Each of a ball launcher's two throwing wheels hangs on the barrel by one of these, 8,000 a year, which also encloses the wheel's motor. From the wheel's axis and mid-plane, in mm: the barrel, 47 across, runs parallel to the wheel's plane with its axis 43.5 away, and has two M2.5 threads 14.5 to either side along it, entered parallel to the wheel's axis; a ring round the barrel, 50 across, begins 24 from the wheel's axis towards the muzzle; a flat motor plate is screwed on at 13 from the mid-plane with 2.9 mm tapping screws 19.3 to each side, 16 towards the barrel, and one 19.5 away from it. The warm motor is 27.7 across and ends at 55, and its 5.3 mm plug enters at 52.6, from the barrel's side on one wheel and from the opposite side on the other; every ball pushes the wheel away from the barrel with 22 N.

The ball's push acts 23.5 mm to the side of the barrel's surface and tries to peel the carrier off. I therefore shape the joint as a saddle, cut to the barrel's radius, which bears on both sides of the screws. The push presses its outer edge, 10 mm beyond the screws, onto the barrel. Each screw then carries about 22 × 23.5 / 10 / 2 = 26 N.

Glass-filled nylon stays stiff next to a warm motor, and moulding makes saddle, screw bosses and motor cup in one piece. Walls are 2.2 mm, but 1.3 mm under the shallow dish in the cup's end, which carries no load.

The cup is 37 mm across and ends at 58, but for a low cone in the middle of its end, which stands to 59.5 and has a 4 mm hole through it. It leaves about 2 mm of air round the motor. It has two 5.5 mm holes, one on the barrel's side and one opposite. One takes the plug and the other vents the motor, so the same moulding serves both wheels. These holes are drilled in a jig, which saves slides in the mould.

The M2.5 heads sit in recesses, 2.5 mm above the barrel.

The model, in CadQuery:

```python
"""Wheel carrier. A saddle that bears on the barrel on both sides of its screws, and the cup that hides the wheel's motor."""

from math import radians, tan
import cadquery as cq

WALL, DRAFT, FINE_DRAFT = 2.5, 1.0, 0.6
SMALL_PILOT = 2.3
SMALL_BOSS = 6.0
BARREL_D = 47
WHEEL_D = 49
WHEEL_GAP = 38
WHEEL_OFF = (WHEEL_D + WHEEL_GAP) / 2
CARRIER_HALF, CARRIER_PAD, CARRIER_BODY, MOTOR_FACE, MOTOR_CUP, MOTOR_END = 23.7, 29, 26.5, 13, 37, 58
CARRIER_SCREWS, CARRIER_THREAD, CARRIER_SEAT, PAD_HALF = (-14.5, 14.5), 2.5, 26, 10  # the barrel's wall is one diameter of thread
PLATE_SCREWS = [(-19.3, 16), (19.3, 16), (0, -19.5)]


def posts(points, d, root, tip, lean=FINE_DRAFT):
    """Drafted round bosses, d across at the tip."""
    high, way = abs(tip - root), cq.Vector(0, 0, 1 if tip > root else -1)
    if lean:
        post = cq.Solid.makeCone(d / 2 + lean_over(high, lean), d / 2, high, cq.Vector(0, 0, 0), way)
    else:
        post = cq.Solid.makeCylinder(d / 2, high, cq.Vector(0, 0, 0), way)
    return (
        cq.Workplane("XY", origin=(0, 0, root))
        .pushPoints(points)
        .eachpoint(lambda at: post.moved(at), True)
    )


def pilots(points, d, mouth, floor):
    """Drafted holes for tapping screws, d across half way down."""
    return posts(points, d - lean_over(abs(floor - mouth), FINE_DRAFT), mouth, floor)


def lean_over(length, lean=DRAFT):
    return length * tan(radians(lean))


CENTRE = [(0, 0)]
LEAD_EXIT, LEAD_HOLE, CUP_DISH = MOTOR_END - 5.4, 5.5, (25, 0.9)


def carrier_plan(inset=0.0):
    """The carrier's outline on the motor's face, drawn in by inset."""
    half, top = CARRIER_HALF - inset, WHEEL_OFF + PAD_HALF - inset
    small, large = 3.5 - inset, 23 - inset
    return (
        cq.Workplane("XY", origin=(0, 0, MOTOR_FACE))
        .moveTo(large - half, -half)
        .lineTo(half - large, -half)
        .tangentArcPoint((half, large - half), relative=False)
        .lineTo(half, top - small)
        .tangentArcPoint((half - small, top), relative=False)
        .lineTo(small - half, top)
        .tangentArcPoint((-half, top - small), relative=False)
        .lineTo(-half, large - half)
        .tangentArcPoint((large - half, -half), relative=False)
        .close()
    )


def carrier_body(inset=0.0):
    body = carrier_plan(inset).extrude(CARRIER_PAD - inset - MOTOR_FACE, taper=DRAFT)
    if not inset:
        body = body.faces(">Z").edges().fillet(1.2)

    step, floor = WHEEL_OFF - PAD_HALF + inset, CARRIER_BODY - inset
    lowered = (
        cq.Workplane("YZ")
        .polyline([(-30, floor), (step - lean_over(CARRIER_PAD - floor, 20), floor), (step, CARRIER_PAD), (-30, CARRIER_PAD)])
        .close()
        .extrude(30, both=True)
    )

    root = CARRIER_BODY - WALL - 1
    cup = (
        cq.Workplane("XY", origin=(0, 0, root))
        .circle(MOTOR_CUP / 2 - inset)
        .extrude(MOTOR_END - inset - root, taper=DRAFT)
        .faces(">Z")
        .edges()
        .fillet(3 - inset)
    )
    return body.cut(lowered).union(cup)


drilled = True

saddle = [(x, WHEEL_OFF) for x in CARRIER_SCREWS]
barrel = (
    cq.Workplane("YZ", origin=(-CARRIER_HALF - 1, WHEEL_OFF, 0))
    .circle(BARREL_D / 2)
    .extrude(2 * CARRIER_HALF + 2)
)

result = (
    carrier_body()
    .cut(carrier_body(2.2))
    .union(posts(saddle, 9, CARRIER_PAD - 2, MOTOR_FACE + 5))
    .cut(posts(saddle, 5.5, CARRIER_PAD, CARRIER_SEAT))
    .cut(posts(saddle, CARRIER_THREAD + 0.4, MOTOR_FACE, CARRIER_SEAT, 0))
    .union(posts(PLATE_SCREWS, SMALL_BOSS - 0.4, CARRIER_BODY - 2, MOTOR_FACE))
    .cut(pilots(PLATE_SCREWS, SMALL_PILOT, MOTOR_FACE, CARRIER_BODY - 2.5))
    .cut(posts(CENTRE, CUP_DISH[0], MOTOR_END, MOTOR_END - CUP_DISH[1], 20))
    .union(posts(CENTRE, 6, MOTOR_END - CUP_DISH[1], MOTOR_END + 1.5, 68))
    .cut(posts(CENTRE, 4, MOTOR_END - 3, MOTOR_END + 1.5, 0))
    .cut(barrel)
)

if drilled:
    for way in (-1, 1):  # one takes the motor's plug, the other vents it
        lead = cq.Solid.makeCylinder(
            LEAD_HOLE / 2, 4.8, cq.Vector(0, way * MOTOR_CUP / 2, LEAD_EXIT), cq.Vector(0, -way, 0)
        )
        result = result.cut(cq.Workplane(obj=lead))
```
